In a robot tool changer, a 4 mm hardened ball slides through a thin aluminium wall and carries the tool's pull sideways into it. The wall needs a liner that the ball can't wear away.

All distances are from the piston's axis, along the ball's path. The wall starts at the 9.5 mm piston bore, relieved here to 4.9 mm out, and ends at a post socket, 6.95 mm out at the nearer of the two places. The hole through it is 4.97 mm. The ball's centre moves between 4.95 and 6.29 mm, or out to 6.5 mm against a stop pin when no tool is there, and must slide freely in grease. When locked it presses across its path with up to 110 N, 200,000 times a year. Nothing may stand within 4.75 mm of the piston's axis or into the socket. The liner goes in from the socket side. Two per changer, 1,600 a year.

A ball that presses on one line with 110 N at every change calls for hard steel. The sleeve is 440C, turned from bar, hardened, then ground inside and outside.

The bore is 4.04 mm. The press fit closes it by about 0.015 mm. That leaves the ball about 0.025 mm to slide in, yet fits closely enough to spread its load. The outside is 5.00 mm, 0.03 mm over the hole, so it stays by press fit alone.

At 2.1 mm long it reaches from 4.85 to 6.95 mm: 0.1 mm outside the 9.5 mm bore, and flush with the nearer socket. The ball's centre therefore stays inside the sleeve over its whole travel. A 0.1 mm chamfer on the outer edge of the leading end starts it into the hole.

The part in CadQuery (millimetres):

```python
"""Ball sleeve: z = 0 is its leading end, 4.85 mm from the piston's axis, and z runs outward along the ball's path."""

import cadquery as cq

LEAD = 0.2
SLEEVE_D = 5
SLEEVE_BORE = 4.04
SLEEVE_L = 2.1


def tube(outside, inside, length):
    return cq.Workplane("XY").circle(outside / 2).circle(inside / 2).extrude(length)


blank = tube(SLEEVE_D, SLEEVE_BORE, SLEEVE_L)
sleeve = (
    blank.faces("<Z")
    .edges(cq.selectors.RadiusNthSelector(-1))
    .chamfer(LEAD / 2)
)

result = sleeve
```
